- Lower hinge of the hydraulic damper in a prosthetic knee. The damper rocks about 3° on it at every step, and 11° over the knee's full bend.
- Measured from the middle of the leg, to each side:
  - damper foot with a 10 mm bore, in PTFE-lined bushes from 7 to 17 mm;
  - fixed aluminium inserts, 10 mm bore, from 17.25 to 30.8 mm, with a 90° countersink 13.4 mm wide at the outer face.
- Nothing may stand out beyond the inserts.
- Load: 5.7 kN across the pin, shared by both sides.
- Splashes reach it, and grease can't be relied on.
- A clinic must be able to draw it out sideways with hand tools.
- 5,000 a year.

Each side carries 2.85 kN from the middle of a bush to the middle of the pin's seat in the insert, about 9.9 mm apart. That is 28 N·m, or 290 MPa in a 10 mm pin. Hardened stainless steel 420 takes it easily, resists splashes and gives the dry bushes a hard, smooth partner. I turn the pin, harden it through and grind it to 9.96 mm, a running fit.

It is held by a countersunk M6 screw in each end, so both ends are tapped 10 mm deep. Both screws get medium-strength thread locker, because the damper's rocking could work them loose and let the pin wander out; hand tools still undo them. The pin is 53 mm long and stops 4.3 mm short of each outer face. A screw head is 3.7 mm deep, so it seats in the insert's countersink before it reaches the pin, and stays flush. With one screw out, the pin is pushed through from that side. Chamfers of 0.5 mm lead it past the bushes.

The model, in CadQuery:

```python
"""Pivot pin."""

import math
import cadquery as cq

DRILL_POINT = 118
RUNNING = 0.04  # play of a machined running fit, on the diameter
PIVOT_PIN = 10
PIVOT_PIN_L = 53


def drill(d, depth, tap, tap_depth):
    """What drill and tap take out of the upper end."""
    point_length = d / 2 / math.tan(math.radians(DRILL_POINT / 2))
    return (
        cq.Workplane("XZ", origin=(0, 0, PIVOT_PIN_L / 2))
        .polyline([
            (0, 0.5),
            (tap / 2, 0.5),
            (tap / 2, -tap_depth),
            (d / 2, -tap_depth),
            (d / 2, -depth),
            (0, -depth - point_length),
        ])
        .close()
        .revolve(360, (0, 0, 0), (0, 1, 0))
    )


pivot_pin_hole = drill(5, 12, 6, 10)

pin = (
    cq.Workplane("XY")
    .circle((PIVOT_PIN - RUNNING) / 2)
    .extrude(PIVOT_PIN_L / 2, both=True)
    .edges("%CIRCLE and (>Z or <Z)")
    .chamfer(0.5)
    .cut(pivot_pin_hole)
    .cut(pivot_pin_hole.mirror("XY"))
)

result = pin
```
